One horizontal arm is wanted for two places on a camera stand.
- Held by a slit clamp, 40 mm long, bore 18 mm. It must slide and turn for adjustment, then stay put.
- Place one: a camera of 0.25 kg on a holder 12 mm long, bore 18.05 mm, its outer face 288 mm from the clamp's middle.
- Place two: a light on a holder 20 mm long, same bore, its outer face 190 mm from the clamp's middle. Light and holder bring 4.1 N m to the clamp's face.
- Some length must remain behind the clamp for adjustment. The ends must be soft to the touch.
- The camera must not sag visibly: under 0.1 mm.
- Classroom air, touched often.
- 120 a year, two for each stand.

Both places ask for a plain round arm, so one length serves both: 340 mm. With the camera at its end it stands 52 mm out from the clamp's middle on the other side, enough to slide.

The bores fix the outside at 18 mm. Tube with a 3 mm wall keeps most of a solid bar's stiffness and takes soft end plugs. The light's 4.1 N m over a section modulus of 459 mm³ gives 9 MPa. The camera's holder, its middle 262 mm beyond the clamp's face, bends the tube 2.5 × 262³ / (3 × 193,000 × 4,135) = 0.02 mm. The tube's own weight, 0.011 N/mm over the 268 mm beyond the clamp's face, adds 0.011 × 268⁴ / (8 × 193,000 × 4,135) = 0.01 mm. The camera so sags 0.03 mm, under the 0.1 mm allowed.

Stainless steel 304 needs no coating, which the clamps would scrape off. Drawn tube isn't sure to enter a close bore, so 19 mm tube with a 3.5 mm wall is sawn to length and ground to 18 h8, which leaves the 3 mm. It then slides freely and is gripped all round.

The part in CadQuery (millimetres):

```python
"""Boom, drawn upright: the end that carries the camera or the light is on z = 0."""

import cadquery as cq

BOOM_D = 18
BOOM_L = 340
TUBE_WALL = 3

d = BOOM_D
length = BOOM_L

tube = cq.Workplane("XY").circle(d / 2).circle(d / 2 - TUBE_WALL).extrude(length)

result = tube
```
